- Drives a 32-tooth face-type wheel at 4:1 in a right-angle gearbox. Wheel teeth lie between 52 and 72 mm diameter.
- The axes cross at 90 degrees, 18 mm apart.
- Datum: the wheel's axis, measured along the pinion toward the motor.
- The wheel's shaft, 31 mm thick, crosses in front, so there is no bearing on that side.
- Two 30204 bearings (bore 20): inner rings from 38 to 73.5, with a 0.5 shim ahead of them; then an M20 x 1 locknut 7.7 wide.
- Coupling hub: 16 mm bore from 86.7 to 102, key 5 x 5 x 12, M6 end screw. An O-ring of 2 mm cord seals its 21.8 mm mouth.
- Torque: 18 N m peak, 24 in an emergency stop, reversing; 3000 rpm, in oil.
- No tooth grinding is available. 2,000 a year.

Eight teeth give 4:1. The 18 mm offset allows a thick pinion: 25.6 mm over the tips at the toe, growing at 10 degrees a side to 31.2 at the heel. The toe starts at 18 mm, which leaves 3.2 to the crossing shaft.

The teeth follow a left-hand spiral of constant 45 mm lead, so a ball cutter can finish each gap in one indexing. The neck behind the heel is 26 mm, below the gaps' floor, and the cutter runs out freely.

The blank is turned from 16MnCr5, and the teeth are case-hardened for contact strength. As they can't be ground, they are superfinished and phosphated to run in with their wheel.

The bearing seat is ground to 20.02 mm. A relief groove separates it from the M20 x 1 thread. Behind that, an 18.6 mm land carries the O-ring, and a 16.03 mm tail takes the keyed hub.

The model, in CadQuery:

```python
"""Pinion."""

import math
import cadquery as cq

PRESS = 0.03
BEARING_FIT = 0.02
BEARING_BORE, BEARING_WIDE = 20, 15.25  # 30204
SHIM, PINION_SHOULDER, BEARING_GAP = 0.5, 37.5, 5  # along the pinion, from the output axis; each shim is picked to size at assembly
PINION_FRONT_BACK = PINION_SHOULDER + SHIM + BEARING_WIDE  # where the outer rings bear
PINION_NUT = PINION_FRONT_BACK + BEARING_GAP + BEARING_WIDE
PINION_TEETH = 8
PINION_TOE, PINION_HEEL, PINION_TOE_D, PINION_CONE, LEAD = 18, 34, 25.6, 10, 45
TOOTH_DEEP, GROOVE_ROOT, ROOT_R, DRIVE_FLANK, COAST_FLANK = 2.75, 1.6, 1.2, 10, 40  # in the section through the axis
HUB_GROOVE = (18.6, 84, 2.7)
PINION_TAIL, PINION_TAIL_Z, PINION_END = 16, HUB_GROOVE[1] + HUB_GROOVE[2], 101.5
PINION_RELIEF = (18.4, PINION_NUT - 2.5, 2)
KEYWAY_WIDE, KEYWAY_START, KEYWAY_END, KEYWAY_FLOOR = 5, PINION_END - 14, PINION_END - 2, 5  # on the shaft's +y side; floor is measured from the axis
HOLE_D, HOLE_PITCH, HOLE_DEPTH = 6, 1, 13.5  # hub screw, tapped


def turned(points):
    """A solid turned about the z axis from a section of points (diameter, z)."""
    return cq.Workplane("XZ").polyline([(d / 2, z) for d, z in points]).close().revolve(360, (0, 0, 0), (0, 1, 0))


def lean(degrees, length):
    return length * math.tan(math.radians(degrees))


def pinion_tip(z):
    """The radius over the pinion's teeth."""
    return PINION_TOE_D / 2 + lean(PINION_CONE, z - PINION_TOE)


def groove_place(z):
    """The plane through the pinion's axis for the tooth gap at z, with its origin at the tip of the teeth."""
    angle = -2 * math.pi * z / LEAD
    x, y = math.cos(angle), math.sin(angle)
    return cq.Location(cq.Plane((pinion_tip(z) * x, pinion_tip(z) * y, z), (x, y, 0), (y, -x, 0)))


PINION = [
    (0, PINION_TOE),
    (PINION_TOE_D, PINION_TOE),
    (2 * pinion_tip(PINION_HEEL), PINION_HEEL),
    (26, PINION_HEEL + 2),
    (26, PINION_SHOULDER),
    (BEARING_BORE + BEARING_FIT, PINION_SHOULDER),
    (BEARING_BORE + BEARING_FIT, PINION_RELIEF[1]),
    (PINION_RELIEF[0], PINION_RELIEF[1]),
    (PINION_RELIEF[0], PINION_RELIEF[1] + PINION_RELIEF[2]),
    (BEARING_BORE, PINION_RELIEF[1] + PINION_RELIEF[2]),
    (BEARING_BORE, HUB_GROOVE[1] - 0.25),
    (BEARING_BORE - 2 * 0.25, HUB_GROOVE[1]),
    (HUB_GROOVE[0], HUB_GROOVE[1]),
    (HUB_GROOVE[0], PINION_TAIL_Z - 0.3),
    (HUB_GROOVE[0] - 2 * 0.3, PINION_TAIL_Z),
    (PINION_TAIL + PRESS, PINION_TAIL_Z),
    (PINION_TAIL + PRESS, PINION_END - 0.6),
    (PINION_TAIL + PRESS - 2 * 0.6, PINION_END),
    (0, PINION_END),
]
GROOVE_FROM, GROOVE_TO = PINION_TOE - 2.5, PINION_SHOULDER + 0.5

# A tooth gap in the section through the pinion's axis, with the middle of its floor at y = 0
high = TOOTH_DEEP + 1
floor_corner = (-TOOTH_DEEP, -GROOVE_ROOT / 2)
groove = (
    cq.Sketch()
    .polygon([
        floor_corner,
        (-TOOTH_DEEP, GROOVE_ROOT / 2),
        (high - TOOTH_DEEP, GROOVE_ROOT / 2 + lean(DRIVE_FLANK, high)),
        (0, -GROOVE_ROOT / 2 - lean(COAST_FLANK, TOOTH_DEEP)),
        floor_corner,
    ])
    .vertices("<X")
    .fillet(ROOT_R)
    .reset()
)
gap = (
    cq.Workplane("XY")
    .placeSketch(*[groove.moved(groove_place(GROOVE_FROM + (GROOVE_TO - GROOVE_FROM) * k / 14)) for k in range(15)])
    .loft()
)

keyway = (
    cq.Workplane(cq.Plane((0, KEYWAY_FLOOR, (KEYWAY_START + KEYWAY_END) / 2), (0, 0, 1), (0, 1, 0)))
    .slot2D(KEYWAY_END - KEYWAY_START, KEYWAY_WIDE)
    .extrude(6)
)

core = HOLE_D - HOLE_PITCH
deep = HOLE_DEPTH + 2.5 * HOLE_PITCH
hub_screw = turned([
    (0, -deep - 0.3 * core),
    (core, -deep),
    (core, -HOLE_DEPTH),
    (HOLE_D, -HOLE_DEPTH),
    (HOLE_D, 0),
    (0, 0),
]).translate((0, 0, PINION_END))

pinion = turned(PINION).cut(keyway).cut(hub_screw)
for k in range(PINION_TEETH):
    pinion = pinion.cut(gap.rotate((0, 0, 0), (0, 0, 1), 360 * k / PINION_TEETH))

result = pinion
```
